A lunar lander of 2,360 kg with full tanks rides on its launcher through this one ring. Take the launcher's face as height 0.

Requirements:
- Launcher side: 60 M10 screws from below on a 1,194 mm circle, every 6°, and a spigot 1,156 across and up to 8 high that locates it.
- Lander side: deck underside at 92, held by twelve M8 screws on the same circle, from 15° every 30°.
- Eight 20 mm thrust tubes are welded to the inside at radius 575, about 65 up, from 22.5° every 45°.
- Twelve 20 mm thick brackets are welded on from outside, 9.9° to each side of every 60°.
- A separation switch with M12 x 1 thread at 33°, on the screw circle.
- Launch load: 139 kN along the axis, 46 kN across it and 50 kN m of tipping.
- Two rings a year.

Two bolted faces lie 92 mm apart on one circle, with tubes arriving from inside and brackets from outside. A channel that opens outward suits this. Its closed 10 mm web takes the tubes, and the brackets slide between its flanges.

It is rolled from 6061 channel, with stock left on the foot. Welding pulls the ring out of flat, so the launcher's face and the pilot are milled only after the frame is welded and aged.

The worst M10 screw sees 139 / 60 = 2.3 kN, plus 4 × 50 / (60 × 1.194) = 2.8 kN from tipping. The foot is 16 mm thick and threaded right through, which gives 1.6 diameters of thread in aluminium. The upper flange is 10 mm, enough for the deck's M8 screws.

A recess 1,156 across and 8 deep receives the spigot. It passes the 46 kN across, so the screws need not work in shear.

The part in build123d (millimetres):

```python
"""Launch ring."""

from collections import namedtuple
from functools import cache
from math import cos, radians, sin
from build123d import *

SHELL_BOTTOM = 780
STOREY = 1185
RING_Z = [890 + STOREY * k for k in range(3)]
RING_T = 12
DECK_T = 6
DECK_Z = RING_Z[0] - RING_T
DECK_SCREWS = range(15, 360, 30)
LAUNCH_IN, LAUNCH_OUT, LAUNCH_WEB, LAUNCH_FLANGE, LAUNCH_FOOT = 575, 609, 10, 10, 16
LAUNCH_BOLT_R, LAUNCH_BOLTS = 597, range(0, 360, 6)  # 60 x M10 on a circle of 1194, for the upper ring of the launcher's separation system
LAUNCH_PILOT_D, LAUNCH_PILOT_H = 1156, 8  # that ring's spigot stands in it, and takes the shear; face and pilot are cut last, flat to 0.1
LAUNCH_H = DECK_Z - DECK_T - SHELL_BOTTOM
SWITCH_BEARING = 33
Z = Vector(0, 0, 1)
PITCH = {3: 0.5, 4: 0.7, 5: 0.8, 6: 1, 8: 1.25, 10: 1.5, 12: 1.75, 16: 2}


def polar(radius, bearing, z=0):
    return Vector(radius * cos(radians(bearing)), radius * sin(radians(bearing)), z)


def frame(origin, z, x=None):
    return Location(Plane(origin=origin, x_dir=x, z_dir=z))


Opening = namedtuple("Opening", "kind at along d depth blind pitch")


def hole(kind, at, along, d, depth, blind=False, pitch=None):
    return Opening(kind, Vector(at), Vector(along).normalized(), d, depth, blind, pitch or (PITCH[d] if kind == "tap" else 0))


@cache
def hole_shape(kind, d, depth, blind, pitch):
    r, core, lead = d / 2, (d - pitch) / 2, 0.5
    mouth = {"ream": [(r + lead, -lead), (r + lead, 0), (r, lead)], "bore": [(r + lead, -lead), (r + lead, 0), (r, lead)],
             "sink": [(r + depth * 0.57, -lead), (r + depth * 0.57, 0), (r, depth * 0.57)]}.get(kind, [(r, -lead)])
    if kind in ("pocket", "bore"):
        end = [(r, depth), (0, depth)]
    elif blind:
        full = depth + 3 * pitch
        end = [(r, depth), *([(core, depth), (core, full)] if pitch else []), (0, full + 0.6 * core)]
    else:
        end = [(r, depth + lead), (0, depth + lead)]
    return Solid.revolve(Face(Wire.make_polygon([(x, 0, z) for x, z in [(0, -lead), *mouth, *end]])), 360, Axis.Z)


def cutters(holes):
    return [frame(h.at, h.along) * hole_shape(h.kind, h.d, h.depth, h.blind, h.pitch) for h in holes]


def half_section(outline):
    """The face of a turned outline of (radius, z); a third number is the radius of the arc that leads to that point."""
    with BuildSketch(Plane.XZ) as section:
        with BuildLine():
            for start, end in zip(outline, [*outline[1:], outline[0]]):
                if len(end) == 3:
                    RadiusArc(start[:2], end[:2], end[2])
                else:
                    Line(start[:2], end)
        make_face()
    return section.sketch


LAUNCH_CHANNEL = [(LAUNCH_OUT, LAUNCH_FOOT), (LAUNCH_IN + LAUNCH_WEB, LAUNCH_FOOT), (LAUNCH_IN + LAUNCH_WEB, LAUNCH_H - LAUNCH_FLANGE), (LAUNCH_OUT, LAUNCH_H - LAUNCH_FLANGE),
                  (LAUNCH_OUT, LAUNCH_H), (LAUNCH_IN, LAUNCH_H)]
LAUNCH_SECTION = [*LAUNCH_CHANNEL, (LAUNCH_IN, LAUNCH_PILOT_H), (LAUNCH_PILOT_D / 2, LAUNCH_PILOT_H), (LAUNCH_PILOT_D / 2, 0), (LAUNCH_OUT, 0)]
LAUNCH_DECK_THREADS = [hole("tap", polar(LAUNCH_BOLT_R, b, LAUNCH_H), -Z, 8, LAUNCH_FLANGE) for b in DECK_SCREWS]
LAUNCH_HOLES = [*LAUNCH_DECK_THREADS, *[hole("tap", polar(LAUNCH_BOLT_R, b), Z, 10, LAUNCH_FOOT) for b in LAUNCH_BOLTS],
                hole("tap", polar(LAUNCH_BOLT_R, SWITCH_BEARING), Z, 12, LAUNCH_FOOT, pitch=1)]


@cache
def make_launch_ring():
    with BuildPart() as ring:
        revolve(half_section(LAUNCH_SECTION), Axis.Z)
        add(cutters(LAUNCH_HOLES), mode=Mode.SUBTRACT)
    return ring.part


result = make_launch_ring()
```
